This is the vessel of a 95 litre aluminium cooking pot for wood fires and gas; 1,000 are needed a year, each 11.5 kg at most. It stands on a flat trivet ring, 600 to 660 mm across, and needs a mouth 500 to 640 mm across inside, a foot radius of at least 25 mm and a rim that drains. Heights are from the trivet. Four brackets, 14° either side of two opposite handle centrelines, have backs that fit a cone 586 mm across at 336 mm, narrowing upward by 2° a side, from 237 to 370 mm. Each needs three 8.2 mm holes square to the wall: one on its centreline at 258 mm, and two at 300 mm, 5.9° to either side. Each bracket pulls up with 446 N, 40 mm off the wall. The raised handles clear a rim 642 mm across and 395 mm high.

The trivet's 600 mm plus twice the 25 mm foot radius exceeds the 640 mm mouth limit, so the wall flares from a 577 mm mouth to a 690 mm base. I spin it from one disc of soft 3003 aluminium. Drawing dies would not repay themselves on 1,000 pots, and could not form the narrowed neck. The second stage needs a split mandrel.

The sheet is 3.2 mm; 4 mm would bring the body to nearly 13 kg. The floor stays soft, so it is arched up by 20 mm round a flat middle for the tailstock, and the pot stands on its heel. The inside radius there is 29 mm.

The neck is a straight 2° cone where the brackets sit. Above it, a flange and a 20 mm half roll keep the mouth round under their pull. The roll's edge hangs straight down, so water runs out. The twelve holes are drilled after spinning, which would distort them.

The part in FreeCAD (millimetres):

```python
"""Body."""

import FreeCAD as App
import Part
from FreeCAD import Vector
from math import asin, atan, cos, degrees, radians, sin, tan

HEIGHT, BASE_D, RIM_D = 386, 690, 640
SHEET = 3.2  # the disc and the floor
CROWN = 20  # the soft floor is arched up against the load, and the pot stands on its heel
PAD_D = 180  # the flat middle of the floor, which the tailstock holds
HEEL_R = 29  # from the floor into the wall
SKIRT_R, SKIRT_LEAN = 220, 32  # the hollow flare is two arcs, each with its lean from upright at its foot
WAIST_R, WAIST_LEAN = 530, 15
NECK_LEAN = 2
LIP_R = 8  # from the neck into the flange
COVE_R, COVE_TURN = 6, 35  # the flange rises into the bead
BEAD_R = 10
BEAD_DROP = 6  # a half roll: its edge hangs straight down, so that it drains and can be wiped from below
TRIM_R = 0.6  # the cut edge is rounded on the lathe
BRACKET_Z = 336
BRACKET_ANGLE = 14  # round the pot, each way from the middle of a handle
LOBE_X = 31
LOBE_Y = -36
TAIL_RIVET_Y = -78
RIVET_HOLE = 8.2
GRIP = 10
CROWN_RUN = (BASE_D - PAD_D) / 2 - SHEET - HEEL_R
CROWN_TURN = 2 * degrees(atan(CROWN / CROWN_RUN))
FLANGE_Z = HEIGHT - (COVE_R + BEAD_R) * (1 - cos(radians(COVE_TURN)))
FLANGE_R = RIM_D / 2 - BEAD_R - (COVE_R + BEAD_R) * sin(radians(COVE_TURN))
LIP_Z = FLANGE_Z - LIP_R * (1 + sin(radians(NECK_LEAN)))


def arc_end(start, radius, heading, new_heading):
    """The end of an arc that turns from one heading to another, in degrees from +x."""
    r = radius if new_heading > heading else -radius
    a, b = radians(heading), radians(new_heading)
    return start[0] + r * (sin(b) - sin(a)), start[1] + r * (cos(a) - cos(b))


def outside(point, heading):
    """The point across the sheet, to the right of the heading."""
    a = radians(heading)
    return point[0] + SHEET * sin(a), point[1] - SHEET * cos(a)


def run(start, end, turn):
    """The edge between two points (r, z): a line, or an arc that turns by so many degrees."""
    (r1, z1), (r2, z2) = start, end
    p1, p2 = Vector(r1, 0, z1), Vector(r2, 0, z2)
    if turn == 0:
        return Part.LineSegment(p1, p2).toShape()
    bulge = tan(radians(turn / 4))
    middle = Vector((r1 + r2 + (z2 - z1) * bulge) / 2, 0, (z1 + z2 - (r2 - r1) * bulge) / 2)
    return Part.Arc(p1, middle, p2).toShape()


# the end of each run of the inner face, from the middle of the floor to the rim
pad = (PAD_D / 2, CROWN + SHEET)
crown = arc_end(pad, CROWN_RUN / sin(radians(CROWN_TURN)) - HEEL_R, 0, -CROWN_TURN)
heel = arc_end(crown, HEEL_R, -CROWN_TURN, 90 + SKIRT_LEAN)
skirt = arc_end(heel, SKIRT_R, 90 + SKIRT_LEAN, 90 + WAIST_LEAN)
waist = arc_end(skirt, WAIST_R, 90 + WAIST_LEAN, 90 + NECK_LEAN)
neck = (waist[0] - (LIP_Z - waist[1]) * tan(radians(NECK_LEAN)), LIP_Z)
lip = arc_end(neck, LIP_R, 90 + NECK_LEAN, 0)
flange = (FLANGE_R, FLANGE_Z)
cove = arc_end(flange, COVE_R, 0, COVE_TURN)
bead = arc_end(cove, BEAD_R, COVE_TURN, -90)
edge_r, edge_z = bead[0], bead[1] - BEAD_DROP

NECK_R = neck[0] + (LIP_Z - BRACKET_Z) * tan(radians(NECK_LEAN))
SEAT = App.Placement(
    Vector(NECK_R, 0, BRACKET_Z),
    App.Rotation(
        Vector(0, 1, 0),
        Vector(-sin(radians(NECK_LEAN)), 0, cos(radians(NECK_LEAN))),
        Vector(cos(radians(NECK_LEAN)), 0, sin(radians(NECK_LEAN))),
        "ZXY",
    ),
)
LOBE_ANGLE = degrees(asin(LOBE_X / (NECK_R + GRIP)))
PLATE_HOLES = [(-LOBE_ANGLE, LOBE_Y), (LOBE_ANGLE, LOBE_Y), (0, TAIL_RIVET_Y)]
SIDES = (0, 180)
HANDS = (-BRACKET_ANGLE, BRACKET_ANGLE)
WALL_HOLES = [(side + hand + angle, y) for side in SIDES for hand in HANDS for angle, y in PLATE_HOLES]

# each point with the heading there
# the inner face
inner = [
    ((0, CROWN + SHEET), 0),
    (pad, 0),
    (crown, -CROWN_TURN),
    (heel, 90 + SKIRT_LEAN),
    (skirt, 90 + WAIST_LEAN),
    (waist, 90 + NECK_LEAN),
    (neck, 90 + NECK_LEAN),
    (lip, 0),
    (flange, 0),
    (cove, COVE_TURN),
    (bead, -90),
]
# the cut edge
trim = [
    ((edge_r, edge_z + TRIM_R), -90),
    ((edge_r - TRIM_R, edge_z), -180),
    ((edge_r - SHEET + TRIM_R, edge_z), -180),
    ((edge_r - SHEET, edge_z + TRIM_R), -270),
]
# the outer face, back to the middle of the floor
outer = [(outside(point, heading), heading - 180) for point, heading in reversed(inner)]

outline = inner + trim + outer
edges = [run(p, q, b - a) for (p, a), (q, b) in zip(outline, outline[1:])]
edges.append(run(outline[-1][0], outline[0][0], 0))
body = Part.Face(Part.Wire(edges)).revolve(Vector(0, 0, 0), Vector(0, 0, 1), 360)

for angle, y in WALL_HOLES:
    hole = Part.makeCylinder(RIVET_HOLE / 2, 2 * GRIP, Vector(0, y, -GRIP))
    hole.Placement = SEAT
    hole.rotate(Vector(0, 0, 0), Vector(0, 0, 1), angle)
    body = body.cut(hole)

result = body
Part.show(result)
```
